One leg of a portable crane ends in a vertical screw that takes up an uneven floor. This is the foot under that screw. It stays still on the floor while the screw turns in it, and comes up with the screw when that is raised.

- Screw tip: 17.8 mm diameter, 26 mm long up to the M24 thread, flat end with a 1 mm chamfer. A 14 mm groove runs from 7 to 14 mm above the end.
- Load: 16 kN down, on a concrete floor.
- The leg's end face is 65 mm from the screw's axis; the foot is drawn up past it.
- At the middle setting the nut's underside is 95 mm above the floor, and the foot must rise 50 mm from there.
- Wet grit; 30 a year.

A 120 mm disc spreads 16 kN over the floor at about 1.4 MPa and still passes the leg's end face with 5 mm to spare. It is 10 mm thick; bending beside the boss reaches some 80 MPa, easy for C45. The whole foot is turned from one slug.

The boss is 55 mm across and ends 32 mm above the floor, which lets the foot rise 63 mm before it meets the nut. Its 18 mm bore is 20 mm deep, and the screw's end bears on the 12 mm of steel below.

To hold the foot on the screw, a 6 mm cross hole runs 10.25 mm off the axis, level with the screw's groove. A spring pin in it reaches behind the tip's shoulder but leaves the screw free to turn. At that offset a drill would meet the round boss at about 22 degrees and wander, so the hole starts on a 12 mm spot face.

The part in FreeCAD (millimetres):

```python
"""Jack pad."""

import FreeCAD as App
import Part
from FreeCAD import Vector

END_PLAY = 0.5
JACK_PAD_D, JACK_PAD_T, JACK_BOSS_D, JACK_BOSS_H = 120, 10, 55, 32
JACK_TIP_D = 18
JACK_SEAT_Z = 12
JACK_GROOVE = (14, 7, 14)
JACK_PIN = (3.6, 6, 45)  # ISO 8752 as fitted
JACK_PIN_Y, JACK_PIN_Z = (JACK_GROOVE[0] + JACK_PIN[1] + END_PLAY) / 2, JACK_SEAT_Z + (JACK_GROOVE[1] + JACK_GROOVE[2]) / 2
JACK_SPOT_D, JACK_SPOT_AT = 12, 22  # the spot face on which the pin hole is started
X = Vector(1, 0, 0)


def half_section(corners):
    """The section of a turned piece, through corners (r, z) or (r, z, chamfer)."""
    points = [Vector(c[0], 0, c[1]) for c in corners]
    outline = []
    for i, corner in enumerate(corners):
        point = points[i]
        if len(corner) == 3:
            for neighbour in (points[i - 1], points[(i + 1) % len(points)]):
                way = (neighbour - point).normalize()
                outline.append(point + way * corner[2])
        else:
            outline.append(point)
    return Part.Face(Part.makePolygon(outline + outline[:1]))


pad = half_section([(0, 0), (JACK_PAD_D / 2, 0, 1), (JACK_PAD_D / 2, JACK_PAD_T, 1), (JACK_BOSS_D / 2, JACK_PAD_T), (JACK_BOSS_D / 2, JACK_BOSS_H, 2), (JACK_TIP_D / 2, JACK_BOSS_H), (JACK_TIP_D / 2, JACK_SEAT_Z), (0, JACK_SEAT_Z)]).revolve(Vector(0, 0, 0), Vector(0, 0, 1), 360)
spot = Part.makeCylinder(JACK_SPOT_D / 2, JACK_BOSS_D / 2 - JACK_SPOT_AT, Vector(JACK_SPOT_AT, JACK_PIN_Y, JACK_PIN_Z), X)
pin_hole = Part.makeCylinder(JACK_PIN[1] / 2, JACK_PAD_D, Vector(-JACK_PAD_D / 2, JACK_PIN_Y, JACK_PIN_Z), X)

result = pad.cut(spot).cut(pin_hole).removeSplitter()
Part.show(result)
```
